- A bridge across a rover's two frame rails. Together with a second bridge 102 mm behind, it carries the computer and a small board.
- Datum: midway between the rails, on their top faces.
- Rails: 20 mm wide, with M5 slot nuts at x = ±155.
- Computer, 0.6 kg: M4 screws from above at x = 5.5 and 130.5.
- Signal board: M3 screws from above at x = -9 and -77, on 5 mm spacers.
- Inertial sensor: M3 threads in its base at x = -92 and -114, screwed from below.
- The deck is 20 mm below, and cables run in between.
- Once the computer is on, no spanner reaches underneath.
- Field knocks of three times the weight. Two a year.

Half the computer and board is about 0.35 kg. At three times the weight, that puts 10 N in the middle of a 310 mm span, or 0.8 N m. A flat bar of 5052, 20 x 3.04 mm, then sees 36 MPa beside a 5.4 mm hole and sags about 0.6 mm at rest, so it needs no folds. The cables keep the space below.

The laser cuts the outline, 330 mm long to the rails' outer edges, and the two rail holes; the others are drilled. What differs is how each hole holds. The computer's M4 screws get self-clinching nuts pressed in from below, since no spanner reaches there later. The light board's M3 threads are tapped straight into the 3 mm sheet. The inertial sensor brings its own threads, so it gets two plain 3.4 mm holes. The rail holes are 5.5 mm.

CAD program (CadQuery, mm):

```python
"""Front strap."""

import cadquery as cq

STRAP_T = 3.04
CLEAR = {2: 2.2, 2.5: 2.9, 3: 3.4, 4: 4.5, 5: 5.5}
CLINCH_HOLE = 5.4
PROFILE = 20
FRAME_W = 330
RAIL_X = (FRAME_W - PROFILE) / 2
STRAP_W = 20
SIGNAL_X = -43
SIGNAL_HOLES = 68
COMPUTER_AT = (68, -104)
COMPUTER_HOLES = 125
IMU_X = -103
IMU_HOLES = 22

STRAP_THREADS = [(SIGNAL_X + s * SIGNAL_HOLES / 2, 0) for s in (1, -1)]  # M3
STRAP_NUTS = [(COMPUTER_AT[0] + s * COMPUTER_HOLES / 2, 0) for s in (1, -1)]
IMU_SCREWS = [(IMU_X + s * IMU_HOLES / 2, 0) for s in (1, -1)]

bar = (
    cq.Workplane("XY")
    .box(FRAME_W, STRAP_W, STRAP_T, centered=(True, True, False))
    .edges("|Z")
    .fillet(2)
)

for points, d in [
    ([(-RAIL_X, 0), (RAIL_X, 0)], CLEAR[5]),
    (STRAP_THREADS, 3),
    (STRAP_NUTS, CLINCH_HOLE),
    (IMU_SCREWS, CLEAR[3]),
]:
    bar = bar.faces(">Z").workplane(origin=(0, 0, STRAP_T)).pushPoints(points).hole(d)

result = bar
```
